Stiffener for the spine of a ring binder, shut loose between two welded PVC films. Datum: the middle of the spine.

- **Ring mechanism:** stands on the inner film and is held by two 4 mm rivets on the centre line, at ±141 mm. Its feet are 22.5 mm wide, and its long lips bear 11.9 mm each side of the centre line.
- **Rivet heads:** 8 mm across, flat, on the outside.
- **Pocket:** 312 mm high between the rim welds. The hinge welds begin 19.4 mm from the centre line, measured along the outer film. The inner film needs about 3 mm beside the board to slope down.
- **Load:** a 40 N sideways pull on a ring, 26 mm above the inner film: about 1 N·m of roll.
- **Look:** a softly rounded back.
- **Covers beside it:** stiffened with 2 mm greyboard.
- **Yearly need:** 50,000.

The board spreads the mechanism's load and never shows, so greyboard will do. Using the covers' 2 mm sheet saves a second stock. A steel-rule die cuts it with its holes, and a warm form rounds it.

- **Section.** The middle 20 mm is flat, to seat the rivet heads and nearly the whole width of the mechanism's feet. Beyond that both sides curve up through 17° at 20 mm outside radius, which gives the rounded back.
- **Width.** Each side reaches 15.9 mm along the outer film. That is past the lips at 11.9 mm, and leaves 3.5 mm before the hinge weld for the inner film to come down.
- **Height.** At 298 mm it stops 7 mm short of the rim weld at each end, which gives the film a gentle slope. It still leaves 5.9 mm of board between each rivet hole and the end.
- **Holes.** They are 4.2 mm, which clears the 4 mm rivets and lets the board sit on the welding tray's pins.

The part in FreeCAD (millimetres):

```python
"""Spine board."""

from math import cos, radians, sin

import FreeCAD as App
import Part
from FreeCAD import Vector

SPINE_FLAT = 20
SPINE_R = 20
BOARD_T = 2  # covers and spine
SPINE_BOARD_H, SPINE_BOARD_ANGLE = 298, 17
RIVET_PITCH = 282
RIVET_HOLE_D = 4.2


def bend(radius, angle):
    """A point on the bend beside the flat, at an angle from where the bend starts."""
    return Vector(
        SPINE_FLAT / 2 + radius * sin(radians(angle)),
        -SPINE_BOARD_H / 2,
        SPINE_R - radius * cos(radians(angle)),
    )


RIVETS = [Vector(0, -RIVET_PITCH / 2, 0), Vector(0, RIVET_PITCH / 2, 0)]
INNER_R = SPINE_R - BOARD_T

bottom = Vector(0, -SPINE_BOARD_H / 2, 0)
top = Vector(0, -SPINE_BOARD_H / 2, BOARD_T)
outer = [bend(SPINE_R, a) for a in (0, SPINE_BOARD_ANGLE / 2, SPINE_BOARD_ANGLE)]
inner = [bend(INNER_R, a) for a in (SPINE_BOARD_ANGLE, SPINE_BOARD_ANGLE / 2, 0)]

profile = Part.Wire([
    Part.LineSegment(bottom, outer[0]).toShape(),
    Part.Arc(*outer).toShape(),
    Part.LineSegment(outer[2], inner[0]).toShape(),
    Part.Arc(*inner).toShape(),
    Part.LineSegment(inner[2], top).toShape(),
    Part.LineSegment(top, bottom).toShape(),
])
half = Part.Face(profile).extrude(Vector(0, SPINE_BOARD_H, 0))
board = half.fuse(half.mirror(Vector(0, 0, 0), Vector(1, 0, 0))).removeSplitter()

rivet_holes = [Part.makeCylinder(RIVET_HOLE_D / 2, BOARD_T, p) for p in RIVETS]

result = board.cut(rivet_holes)
Part.show(result)
```
